If a rack-carrying robot touches someone's foot, its front edge must feel it: a push of less than 200 N has to close a contact strip. The strip, 8 mm high and 4 mm thick, is stuck at height 38 mm to a steel rail and runs 245 mm to each side of the centre line. The rail is 20 mm high, from 27 mm above the floor; its face is 348.5 mm forward of the wheel axle at the middle and 255 mm out at the sides. The shell begins at 48.5 mm height, and a panel above stands out to 355 mm, which the bumper must protect. The floor is dry concrete with some dust. 400 a year.

A solid rubber bar would spread a push over the rail and barely reach the strip. I therefore mould it in EPDM with a hollow at the back, 14 mm high and 6.5 mm deep, which leaves two thin lips bonded to the rail. Between them a 4 mm rib stops 0.3 mm short of the strip. A push bends the lips and brings the rib down on it; I estimate 160 N, to be tested.

The front reaches 364 mm, 9 mm beyond the panel above, so the bumper touches first. It is 20 mm high, with 9 mm radii on the outer edges, and clears the shell by 0.5 mm.

The hollow runs 3 mm past the contact strip's ends. Beyond it the rubber is solid round the rest of each corner and back to 200 mm forward of the axle: it protects there, but doesn't sense. The hollow is open at the back, so the core draws out.

CAD program (CadQuery, mm):

```python
"""Front bumper."""

import math
import cadquery as cq

BOND = 0.1
SHELL_Z0, SHELL_Z1 = 48.5, 219
SHELL = (246, 344, 490, 75)  # at the top edge
SIDE_DRAFT, END_DRAFT = 3, 1.5
BUMPERS = {-1: ((261, 364, 530, 74), 200), 1: ((258, 361, 500, 86), 288)}  # outline and where it ends, front and rear
BUMPER_Z0, BUMPER_H = 28, 20
SWITCH_STRIP, STRIP_X = (8, 4), {-1: 245, 1: 224}  # height and depth of the contact strip in the bumper, and how far it runs to each side
BUMPER_HOLLOW, BUMPER_RIB = (14, 6.5), (4, 0.3)  # height and depth; the rib's height and its gap to the strip


def sin(degrees):
    return math.sin(math.radians(degrees))


def cos(degrees):
    return math.cos(math.radians(degrees))


def tan(degrees):
    return math.tan(math.radians(degrees))


def block(x0, x1, y0, y1, z0, z1):
    return cq.Workplane("XY", origin=(x0, y0, z0)).box(x1 - x0, y1 - y0, z1 - z0, centered=False)


def grown(outline, by):
    return tuple(size + by for size in outline)


def corner(outline):
    """The centre of an outline's corner arc, and the angle from the y axis at which it meets the arc of the end."""
    w, l, end_r, r = outline
    angle = math.degrees(math.asin((w - r) / (end_r - r)))
    return w - r, l - end_r + (end_r - r) * cos(angle), angle


def on_corner(outline, angle):
    x, y, _ = corner(outline)
    return x + outline[3] * sin(angle), y + outline[3] * cos(angle)


def plan(outline, z=0):
    """Straight sides, arched ends and round corners."""
    l, angle = outline[1], corner(outline)[2]
    (w, y), (xt, yt) = on_corner(outline, 90), on_corner(outline, angle)
    xm, ym = on_corner(outline, (90 + angle) / 2)
    sketch = cq.Workplane("XY", origin=(0, 0, z)).moveTo(w, -y)
    for k in (1, -1):
        sketch = (
            sketch.lineTo(k * w, k * y)
            .threePointArc((k * xm, k * ym), (k * xt, k * yt))
            .threePointArc((0, k * l), (-k * xt, k * yt))
            .threePointArc((-k * xm, k * ym), (-k * w, k * y))
        )
    return sketch.close()


def shell_at(z, out=0):
    w, l, end_r, r = SHELL
    return grown((w + (SHELL_Z1 - z) * tan(SIDE_DRAFT), l + (SHELL_Z1 - z) * tan(END_DRAFT), end_r, r), out)


RAIL = shell_at(SHELL_Z0)


def bumper_body(end):
    body = plan(BUMPERS[end][0], BUMPER_Z0).extrude(BUMPER_H)
    return body.faces("|Z").edges().fillet(BUMPER_H / 2 - 1)


STRIP_Z = BUMPER_Z0 + BUMPER_H / 2


def round_rail(out, height):
    """All that lies within out of the rail, at the bumper's middle height."""
    return plan(grown(RAIL, out), STRIP_Z).extrude(height / 2, both=True)


def bumper_hollow(end):
    """Leaves two thin lips on the rail, so that about 160 N brings the rib between them down on the contact strip."""
    (height, depth), (rib, gap) = BUMPER_HOLLOW, BUMPER_RIB
    return (
        round_rail(depth, height)
        .cut(round_rail(depth, rib))
        .union(round_rail(BOND + SWITCH_STRIP[1] + gap, rib))
        .intersect(block(-STRIP_X[end] - 3, STRIP_X[end] + 3, -400, 0, 0, 100))
    )


end = -1

strip = (
    bumper_body(end)
    .cut(round_rail(BOND, 2 * BUMPER_H))
    .cut(bumper_hollow(end))
    .intersect(block(-300, 300, -400, -BUMPERS[end][1], 0, 100))
)

result = strip
```
